This is the lower half of a drone's propeller hub. It sits on the motor's bell, where an 8 mm shaft end stands up 3 mm and two M3 threads lie 9 mm either side of the axis.

It carries two folding blades. Their eyes are 20 mm wide and 5 thick, and turn on steel sleeves 6 mm across and 6.5 long, with washers. A 2 mm plate closes the hub above; M4 screws clamp the sleeves from that side, and M3 screws go down into the bell.

Each blade must swing at least 90° both ways, so that it folds along the arm. At 6,000 rpm it pulls outward with 1.5 kN, half of it on your part. Keep it light and balanced. Quantity: 300 a year.

The yoke is milled from 6061 as one piece, with its bore and all holes cut from the same datum, which keeps the propeller balanced.

An 8 mm bore centres it on the shaft. The base is a rounded rhombus, 6 mm thick, with a blade pivot 19 mm either side. That is about as close as the blades allow: 2 mm stay between an eye and the raised middle. At a pivot the section is (17.7 - 4) x 6 = 82 mm², so 750 N gives 9 MPa. The thickness is there for the M4 threads.

The middle rises 6.5 mm, the sleeves' length, so the top plate rests on it and on both sleeves at once. This boss is a 14 mm wide slot shape round the two M3 holes, set across the line of the pivots. Its narrow form lets each blade swing about 100° before its eye touches.

CAD program (CadQuery, mm):

```python
"""Yoke."""

import cadquery as cq

CLEAR = {3: 3.4, 4: 4.5}
MOTOR_SHAFT = 8
PIVOT_X = 19
HUB_SCREW_Y = 9
YOKE_T = 6
YOKE_GAP = 6.5
YOKE_END_R = 8
YOKE_BOSS_R = 7


def hub_outline():
    return (
        cq.Workplane("XY")
        .polyline([(PIVOT_X, 0), (0, HUB_SCREW_Y), (-PIVOT_X, 0), (0, -HUB_SCREW_Y)])
        .close()
        .offset2D(YOKE_END_R)
    )


boss = (
    cq.Workplane("XY")
    .slot2D(2 * HUB_SCREW_Y + 2 * YOKE_BOSS_R, 2 * YOKE_BOSS_R, 90)
    .extrude(YOKE_T + YOKE_GAP)
)

yoke = (
    hub_outline()
    .extrude(YOKE_T)
    .union(boss)
    .faces(">Z")
    .workplane(origin=(0, 0, 0))
    .hole(MOTOR_SHAFT)
    .pushPoints([(0, -HUB_SCREW_Y), (0, HUB_SCREW_Y)])
    .hole(CLEAR[3])
    .pushPoints([(-PIVOT_X, 0), (PIVOT_X, 0)])
    .hole(4)
)

result = yoke
```
